One upright each side carries the delivery robot's upper body; 40 a year, outdoors behind covers. Positions are x/z in mm: x aft, front axle at -295; z from the ground.

The shells' line has corners (x/z/radius) -356/195/98, 240/171/260, 378/263/50, 387/505/80, 285/629/220, -70/630/2400, -297/610/95, -357/365/500. The plate's edge lies 7 inside it, where it squeezes a sponge seal in nose and tail, and stays above the tub's edge at 212.

M5 screws pass at -190/222, -70/222, 40/222, 170/222, -188/600, -290/428, -198/560.7, 208/537, 208/550.

M4 screws pass at -120/587, -10/587, 100/587, 205/587, -196/260, -196/390, 274/295, 274/495.

M4 screws from outside need threads at -268/576, -318/440, -335/330, -312/245, -275/226, 262/592, 360/488, 357/310, 300/238, -226/591, 308/564, 334/263, -328/286.

Gutters 18 wide cross at x -150 and 230, undersides at 605. Leads pass through in 8 mm grommets at -270/310, -275/340, -260/380, 311/310 and 311/465, and air through 60 mm vents at -105/310 and 140/480. The lid's lock pulls up with 200 N at x 208.

Everything bolts on in one plane, so a flat plate does the job: 3 mm 5052 sheet, laser cut, with no bends. As cut it has no hand, and one drawing serves both sides. The clinch nuts give it one: they go in from the robot's inside, so half the plates get them on one face and half on the other.

The edge follows the shells' line 7 mm inside and stops at 212.5, half a millimetre above the tub. Screws that pass through get 5.5 and 4.5 mm holes. The thirteen that need threads get 5.4 mm holes for M4 clinch nuts, since 3 mm of aluminium holds too few turns. Two notches, 19 mm wide, open through the top edge and give each gutter 0.5 mm a side and below.

Six windows with rounded corners save weight and let leads and air through. Between the two triangular ones I leave a diagonal about 30 mm wide, which keeps the plate from racking, and behind them a 25 mm upright. The lock's 200 N is small for such sections.

The model, in FreeCAD:

```python
"""Side frame, laid flat: x is the brief's x, y is the brief's z, and the thickness runs up from z = 0."""

import math
import FreeCAD as App
import Part
from FreeCAD import Vector

SIDES = (-1, 1)  # lower and upper hole of a pair
LID_OPEN = 72
HINGE_X, HINGE_Z = -188, 600
SEAM_GAP = 0.5
SEAM = [(-356, 195, 98), (240, 171, 260), (378, 263, 50), (387, 505, 80), (285, 629, 220), (-70, 630, 2400), (-297, 610, 95), (-357, 365, 500)]
PANEL_SCREWS = {"front": (-226, 591), "rear": (308, 564), "corner": (334, 263), "nose": (-328, 286), "fore": (-158, 204), "aft": (86, 194)}
SHELL_SCREWS = {"nose": [(-268, 576), (-318, 440), (-335, 330)], "chin": [(-312, 245), (-275, 226)],
                "tail": [(262, 592), (360, 488), (357, 310)], "end": [(300, 238)]}
FRAME_IN = 7
PLATE_T = 3
TUB_TOP = 212
DECK_SCREWS = [(x, z) for x in (-190, -70, 40, 170) for z in (201, 222)]
FRAME_WINDOWS = [[(-160, 255, 20), (30, 255, 20), (-160, 540, 20)], [(60, 270, 20), (60, 565, 20), (-140, 565, 20)],
                 [(85, 255, 20), (240, 255, 20), (240, 488, 20), (163, 565, 20), (85, 565, 20)], [(-305, 300, 15), (-220, 262, 15), (-220, 405, 15), (-300, 405, 15)],
                 [(-285, 460, 15), (-190, 440, 15), (-190, 540, 15), (-255, 555, 15)], [(292, 290, 12), (330, 290, 12), (330, 480, 12), (292, 525, 12)]]
RIM_Z = 605
RIM_HOLE = 18
RIM_SCREWS = (-120, -10, 100, 205)
FLANGE_HOLE = 14
FRONT_TRAY, REAR_TRAY, TRAY_SCREW_IN = (-182, 325, 170), (260, 395, 240), 20  # x, middle height, length
CLEAR = {3: 3.4, 4: 4.5, 5: 5.5, 6: 6.6, 8: 9}
CLINCH = {3: (4.2, 6.3, 1.5), 4: (5.4, 7.9, 2), 5: (6.4, 8.7, 2), 6: (8.7, 11, 4)}  # shank, body, height
CROSS_BAR = (25, 12)
CROSS_BAR_PITCH = 13
GUTTER_X = (-150, 230)
GUTTER = (18, 334, 9)
ROD_D = 10
TAIL_ANGLE = 168
TAIL_W = 12
TAIL_STOP_R = 39
ACTUATOR_FOOT = (-290, 428)
STRIKER_X = 208
LOCK = (66, 22, 46)


def outline(corners, grow=0):
    """A face through convex (x, y, radius) corners, grown by so much all round."""
    arcs = []
    for i, (x, y, radius) in enumerate(corners):
        corner = Vector(x, y, 0)
        before = (Vector(*corners[i - 1][:2], 0) - corner).normalize()
        after = (Vector(*corners[(i + 1) % len(corners)][:2], 0) - corner).normalize()
        inward = (before + after).normalize()
        half = before.getAngle(after) / 2
        centre = corner + inward * (radius / math.sin(half))
        start, end = [centre + (corner + side * (radius / math.tan(half)) - centre) * ((radius + grow) / radius)
                      for side in (before, after)]
        arcs.append((start, centre - inward * (radius + grow), end))
    edges = []
    for i, (start, middle, end) in enumerate(arcs):
        edges.append(Part.LineSegment(arcs[i - 1][2], start).toShape())
        edges.append(Part.Arc(start, middle, end).toShape())
    return Part.Face(Part.Wire(edges))


def holes(places, diameter):
    return [Part.makeCylinder(diameter / 2, PLATE_T + 2, Vector(x, y, -1)) for x, y in places]


LOCK_BAR = (STRIKER_X, RIM_Z - PLATE_T - LOCK[2] - CROSS_BAR[0] / 2)
LOCK_BAR_ENDS = [(LOCK_BAR[0], LOCK_BAR[1] + k * CROSS_BAR_PITCH / 2) for k in SIDES]
TAIL_TURN = App.Rotation(Vector(0, 0, 1), TAIL_ANGLE + LID_OPEN)
TAIL_STOP = tuple(Vector(HINGE_X, HINGE_Z, 0) + TAIL_TURN.multVec(Vector(TAIL_STOP_R, (TAIL_W + ROD_D) / 2, 0)))[:2]
PIVOT_RODS = [(HINGE_X, HINGE_Z), ACTUATOR_FOOT, TAIL_STOP]


def tray_screws(tray):
    x, z, length = tray
    return [(x + math.copysign(FLANGE_HOLE, x), z + k * (length / 2 - TRAY_SCREW_IN)) for k in SIDES]


FRAME_SCREWS = [*[(x, RIM_Z - RIM_HOLE) for x in RIM_SCREWS], *tray_screws(FRONT_TRAY), *tray_screws(REAR_TRAY)]
FRAME_NUTS = [*[at for places in SHELL_SCREWS.values() for at in places], *[PANEL_SCREWS[k] for k in ("front", "rear", "corner", "nose")]]


def make_side_frame():
    frame = outline(SEAM, -FRAME_IN).extrude(Vector(0, 0, PLATE_T))
    frame = frame.common(Part.makeBox(900, 500, PLATE_T + 2, Vector(-450, TUB_TOP + SEAM_GAP, -1)))
    cuts = []
    for window in FRAME_WINDOWS:
        cuts.append(outline(window).translated(Vector(0, 0, -1)).extrude(Vector(0, 0, PLATE_T + 2)))
    cuts += holes([*[at for at in DECK_SCREWS if at[1] > TUB_TOP], *PIVOT_RODS, *LOCK_BAR_ENDS], CLEAR[5])
    width = GUTTER[0] + 2 * SEAM_GAP
    for x in GUTTER_X:
        cuts.append(Part.makeBox(width, 30, PLATE_T + 2, Vector(x - width / 2, RIM_Z - SEAM_GAP, -1)))
    cuts += holes(FRAME_SCREWS, CLEAR[4])
    cuts += holes(FRAME_NUTS, CLINCH[4][0])
    return frame.cut(cuts)


result = make_side_frame()
Part.show(result)
```
